- Job: turns a toothed drive belt back at the far end of a gantry axis. It transmits no torque.
- Belt: HTD 8M, 30 mm wide, half a turn of wrap, teeth inward and 3.4 mm high. The driving pulley at the other end measures 100.5 mm over its teeth, and the strands should stay about that far apart.
- Bearings: two 6205 (25 × 52 × 15 mm) side by side on a fixed axle. The plane where they touch is the datum and the belt's middle. Their outer rings turn.
- Room: a fixed foot lies 23 mm from the datum on one side and a fixed cap 21 mm on the other; 62 mm of free radius.
- Load: each strand pulls 1,600 N at rest and up to 2,300 N at peak drive force, so 4.6 kN in all. About 230 rpm.
- Dusty indoor hall.
- 60 a year.

With no torque to pass on, the rim can be plain, so the whole pulley is a turned part. I take 6061-T6 bar, anodised black with the bearing seat masked.

On the driving pulley the belt's teeth sink into the gaps, but on a plain rim they stand on their tips. A rim of 100 mm would hold the strands 100 + 2 × 3.4 = 106.8 mm apart, 6.3 mm too far. The rim (`PULLEY_D`) is therefore 100.5 − 2 × 3.4 = 93.7 mm in diameter. Two flanges of 112 × 3 mm leave 34 mm between them, 2 mm on each side of the belt. Overall width is 40 mm, which clears the foot by 3 and the cap by 1.

The belt's pull stands still while the outer rings turn, so a loose ring would creep in its seat. The seat is therefore bored to 51.985 mm, a tight fit. Both bearings share this one bore, made in one chucking, so they are in line. They rest on a shoulder with a 46 mm opening, which touches only the outer ring. A groove of 55 × 2.15 mm takes a circlip at the other end. Between seat and rim, 21 mm of metal carries the load.

The model, in FreeCAD:

```python
"""Idler pulley."""

import FreeCAD as App
import Part
from FreeCAD import Vector

PULLEY_D = 93.7  # plain rim: the belt's teeth, 3.4 high, stand on it and bring the strands to 100.5 apart
PULLEY_W = 40
FLANGE_D = 112
FLANGE_T = 3
BEARING_D = 52
BEARING_W = 15
CLIP_GROOVE = 55
SHOULDER_D = 46
IDLER_SEAT = BEARING_D - 0.015  # M7, for outer rings that turn; shoulder and circlip hold them
LEAD_IN = 0.5


def round_bar(d, z0, z1):
    return Part.makeCylinder(d / 2, z1 - z0, Vector(0, 0, z0))


def outline(points):
    vectors = [Vector(x, 0, z) for x, z in points]
    return Part.Face(Part.makePolygon(vectors + vectors[:1]))


def bearing_bore(floor, mouth, d, shoulder):
    """A seat for ball bearings, from its lead-in down to its shoulder."""
    return [(d / 2 + LEAD_IN, mouth), (d / 2, mouth - LEAD_IN), (d / 2, floor), (shoulder / 2, floor)]


half, inner = PULLEY_W / 2, PULLEY_W / 2 - FLANGE_T
profile = outline([
    *bearing_bore(-BEARING_W, half, IDLER_SEAT, SHOULDER_D),
    (SHOULDER_D / 2, -half),
    (FLANGE_D / 2, -half),
    (FLANGE_D / 2, -inner),
    (PULLEY_D / 2, -inner),
    (PULLEY_D / 2, inner),
    (FLANGE_D / 2, inner),
    (FLANGE_D / 2, half),
])
idler = profile.revolve(Vector(0, 0, 0), Vector(0, 0, 1), 360)
idler = idler.cut(round_bar(CLIP_GROOVE, BEARING_W, BEARING_W + 2.15))

result = idler
Part.show(result)
```
